This shaft joins the drive wheel of a pallet truck to its gearbox. Distances run from the middle of the tyre, positive toward the gearbox. The wheel hub has a 40 mm bore and six M8 bolts on a 68 mm circle, and its mounting face is at -34. An oil seal for a 30 mm shaft sits from -21 to -14, in a housing that starts at -21. Two bearings, 25 mm bore and 12 wide, sit at -13 to -1 and 29 to 41, with a spacer between and a 2 mm shim ring after the second.

A gear with a 24.98 mm bore and an 8 mm keyway follows, from 43; an end washer clamps the whole row at 68. The wheel carries 3.7 kN, and up to 2.2 kN sideways at the floor, 115 mm below the axis. Peak torque is 260 N m. The gearbox runs in oil. We build 200 trucks a year.

Side force sets the size. It bends the shaft with 2.2 kN x 115 mm = 253 N m, and the wheel load adds 48 N m at the first bearing's shoulder. On 25 mm that is about 196 MPa before torque, which calls for 42CrMo4.

The shaft is turned from one billet, with the wheel flange in one piece. The flange is 88 mm across and 11 thick, tapped for the six bolts, with a short 39.95 mm spigot that centres the hub. It ends at -23, 2 mm clear of the housing. A ground 30 mm land runs under the seal, and its shoulder at -13 locates the first bearing.

A turning shaft cracks from sharp corners where it bends most: at that shoulder, and at the flange's root, where 253 + 3.7 kN x 23 mm = 338 N m puts about 128 MPa on 30 mm. So the root at -23 has a 1.5 mm radius, which ends short of the seal, and the shoulder at -13 has 0.5 mm, which the bearing's 0.6 mm chamfer clears.

From there the shaft is one ground 25.01 mm diameter for bearings and gear. A key alone would see 260 N m / 12.5 mm = 21 kN, so the gear's 0.03 mm press fit shares the torque. The key's seat runs from 44 to 66, for a standard 22 mm key, and leaves a lip 1.5 mm thick at the shaft's end. With a seat 1 mm longer the lip would be only 0.5 mm, and the cutter would break it out. The shaft ends at 67.5, just short of the washer, so the M8 end screw clamps the row and not the shaft.

The part in FreeCAD (millimetres):

```python
"""Wheel shaft."""

import math
import FreeCAD as App
import Part
from FreeCAD import Vector

PITCH = {3: 0.5, 4: 0.7, 5: 0.8, 6: 1, 8: 1.25, 10: 1.5, 18: 2.5}
RUN = 0.05
JOURNAL = 0.01
WHEEL_BOLTS = 68


def polar(radius, degrees, centre=(0, 0)):
    return centre[0] + radius * math.cos(math.radians(degrees)), centre[1] + radius * math.sin(math.radians(degrees))


def ring_of(count, diameter, start=0):
    return [polar(diameter / 2, start + 360 * k / count) for k in range(count)]


def bore(shape, diameter, start, way, depth):
    return shape.cut(Part.makeCylinder(diameter / 2, depth, start, way))


def drilled(shape, diameter, start, way, depth):
    """A blind hole with the drill's point."""
    point = diameter / 2 / math.tan(math.radians(59))
    drill = Part.makeCylinder(diameter / 2, depth, start, way)
    tip = Part.makeCone(diameter / 2, 0, point, start + way * depth, way)
    return shape.cut(drill.fuse(tip))


def tapped(shape, size, start, way, depth):
    """A blind thread, over a tap drill that goes three pitches deeper."""
    shape = drilled(shape, size - PITCH[size], start, way, depth + 3 * PITCH[size])
    return bore(shape, size, start, way, depth)


def turn(*profile):
    """Revolves (diameter, z) corners about Z."""
    points = [Vector(d / 2, 0, z) for d, z in profile]
    face = Part.Face(Part.makePolygon(points + points[:1]))
    return face.revolve(Vector(0, 0, 0), Vector(0, 0, 1), 360)


def round_corner(shape, diameter, z, radius):
    """Rounds the turned corner at (diameter, z)."""
    edges = [
        e for e in shape.Edges
        if isinstance(e.Curve, Part.Circle)
        and abs(e.Curve.Radius - diameter / 2) < 1e-4
        and abs(e.Curve.Center.z - z) < 1e-4
    ]
    return shape.makeFillet(radius, edges)


KEYS = {14: (5, 5, 3), 20: (6, 6, 3.5), 25: (8, 7, 4)}  # DIN 6885: width, height, depth in the shaft


def key_shape(shaft, start, length):
    x = shaft / 2 - KEYS[shaft][2]
    r = KEYS[shaft][0] / 2
    low, high = start + r, start + length - r
    edges = [
        Part.Arc(Vector(x, -r, low), Vector(x, 0, start), Vector(x, r, low)).toShape(),
        Part.LineSegment(Vector(x, r, low), Vector(x, r, high)).toShape(),
        Part.Arc(Vector(x, r, high), Vector(x, 0, start + length), Vector(x, -r, high)).toShape(),
        Part.LineSegment(Vector(x, -r, high), Vector(x, -r, low)).toShape(),
    ]
    return Part.Face(Part.Wire(edges))


def key_seat(shape, shaft, start, length):
    return shape.cut(key_shape(shaft, start, length).extrude(Vector(10, 0, 0)))


WHEEL_KEY = (25, 44, 22)


def make_wheel_shaft():
    shaft = turn((0, -39), (38, -39), (40 - RUN, -38), (40 - RUN, -34), (88, -34), (88, -23), (30, -23), (30, -14), (29, -13), (25 + JOURNAL, -13), (25 + JOURNAL, 66.5), (24, 67.5), (0, 67.5))
    # Radii ease the two corners that bend most: one ends short of the seal, the other clears the bearing's chamfer
    shaft = round_corner(shaft, 30, -23, 1.5)
    shaft = round_corner(shaft, 25 + JOURNAL, -13, 0.5)
    shaft = key_seat(shaft, *WHEEL_KEY)
    shaft = tapped(shaft, 8, Vector(0, 0, 67.5), Vector(0, 0, -1), 18)
    for x, y in ring_of(6, WHEEL_BOLTS):
        shaft = bore(shaft, 8, Vector(x, y, -34), Vector(0, 0, 1), 11)
    return shaft


result = make_wheel_shaft()
Part.show(result)
```
